- One screw with two jobs: it pulls a finger's plug up into its socket, and it brings air down to the finger. Datum: the socket's top face, on the stud's axis.
- Socket: a port 7 mm across and 2.4 mm deep, sealed by an O-ring of 4.5 mm bore and 1.5 mm cord. The ring must not drop off when the stud is out.
- Plug: an aluminium M6 thread from 2.6 to 11 mm below the datum; pull about 1.7 kN.
- A plate 3.42 mm thick lies on the socket, with a 10.4 mm slot round the stud. The stud must not clamp it, but must stop the socket from falling off.
- Above: an M5 air fitting with 4 mm of thread and an 8 mm gasket.
- A 17 mm washer lies 17 mm to one side and limits the spanner.
- Washed daily; undone at each finger change; 1,600 a year.

Repeated undoing in an aluminium thread rules out an aluminium stud, which could gall. Stainless 304 also stands washing. Most of the shape is round, so it is turned from bar, and the hexagon is milled afterwards.

A 10 mm neck seats on the socket. It is 3.82 mm long, so the 14 mm flange above it clears the plate by 0.4 mm. The flange is wider than the slot and therefore catches the socket.

Under the shoulder, a relief 4.7 mm across and 2 mm long holds the O-ring between shoulder and thread. This is the weakest section: with the 2.5 mm air bore it has 12.4 mm², so 1.7 kN gives about 135 MPa in tension, or some 165 MPa with the twist of tightening, below the steel's yield of about 200.

The M6 tail ends 9.5 mm down, with over 6 mm engaged in the plug. The 10 mm hexagon takes a socket spanner beside the washer. Its top has an M5 thread 4.8 mm deep for the fitting.

The part in build123d (millimetres):

```python
"""Air stud. Origin: the shoulder that seats on the socket."""

import math
from build123d import *

EDGE = 0.4  # broken edges and lead-ins
PITCH = {4: 0.7, 5: 0.8, 6: 1}
PLATE_T = 3.42
STUD_FLATS, STUD_HEAD_D, STUD_H = 10, 11.2, 8  # a 10 mm socket passes the clamp washer by 1.1
STUD_FLANGE_D, STUD_FLANGE_T = 14, 1
STUD_D, STUD_FLOAT, STUD_LEAD = 10, 0.4, 0.3  # the neck in the slot, the gap under the flange, and the neck's lead-in
STUD_NECK = PLATE_T + STUD_FLOAT
TAIL_D, TAIL_L = 6, 9.5
RELIEF_D, RELIEF_L = 4.7, 2  # ends the thread and holds the stud seal captive
STUD_BORE = 2.5
FITTING_D, FITTING_THREAD = 5, 4.8  # M5 port
STUD_EDGE = 0.6


def tap_drill(d):
    return round(d - PITCH[d], 1)


def drill_depth(d, thread):
    """Full-diameter depth of the hole under a thread of that depth."""
    return thread + 1.6 * PITCH[d]


def point(d):
    """Length of a 118 degree drill point."""
    return d / 2 / math.tan(math.radians(59))


UP, DOWN = (Align.CENTER, Align.CENTER, Align.MIN), (Align.CENTER, Align.CENTER, Align.MAX)


def hole_shape(*steps, tip=0):
    """A hole down from z = 0 as a solid: (diameter, depth) along its wall, then a point of that length."""
    with BuildPart() as hole:
        with BuildSketch(Plane.XZ):
            Polygon((0, 0), *((d / 2, -z) for d, z in steps), (0, -steps[-1][1] - tip), align=None)
        revolve(axis=Axis.Z)
    return hole.part


def tapped_hole(d, thread, flat=False):
    """Blind and tapped; flat if a flat-bottom drill makes it."""
    core = tap_drill(d)
    return hole_shape((d + EDGE, 0), (d, EDGE / 2), (d, thread), (core, thread), (core, drill_depth(d, thread)), tip=0 if flat else point(core))


with BuildPart() as stud:
    Cylinder(STUD_D / 2, STUD_NECK, align=UP)
    chamfer(stud.faces().sort_by(Axis.Z)[0].edges(), STUD_LEAD)
    with Locations((0, 0, STUD_NECK)):
        Cylinder(STUD_FLANGE_D / 2, STUD_FLANGE_T, align=UP)
    with BuildSketch(Plane.XY.offset(STUD_H)):
        Circle(STUD_HEAD_D / 2)
        RegularPolygon(STUD_FLATS / 2, 6, major_radius=False, rotation=30, mode=Mode.INTERSECT)
    extrude(amount=STUD_NECK + STUD_FLANGE_T - STUD_H)
    chamfer(stud.faces().sort_by(Axis.Z)[-1].edges(), EDGE)
    Cylinder(RELIEF_D / 2, RELIEF_L, align=DOWN)
    with Locations((0, 0, -RELIEF_L)):
        Cylinder(TAIL_D / 2, TAIL_L - RELIEF_L, align=DOWN)
    chamfer(stud.faces().sort_by(Axis.Z)[0].edges(), STUD_EDGE)
    with Locations((0, 0, STUD_H)):
        add(tapped_hole(FITTING_D, FITTING_THREAD), mode=Mode.SUBTRACT)
    Hole(STUD_BORE / 2)

result = stud.part
```
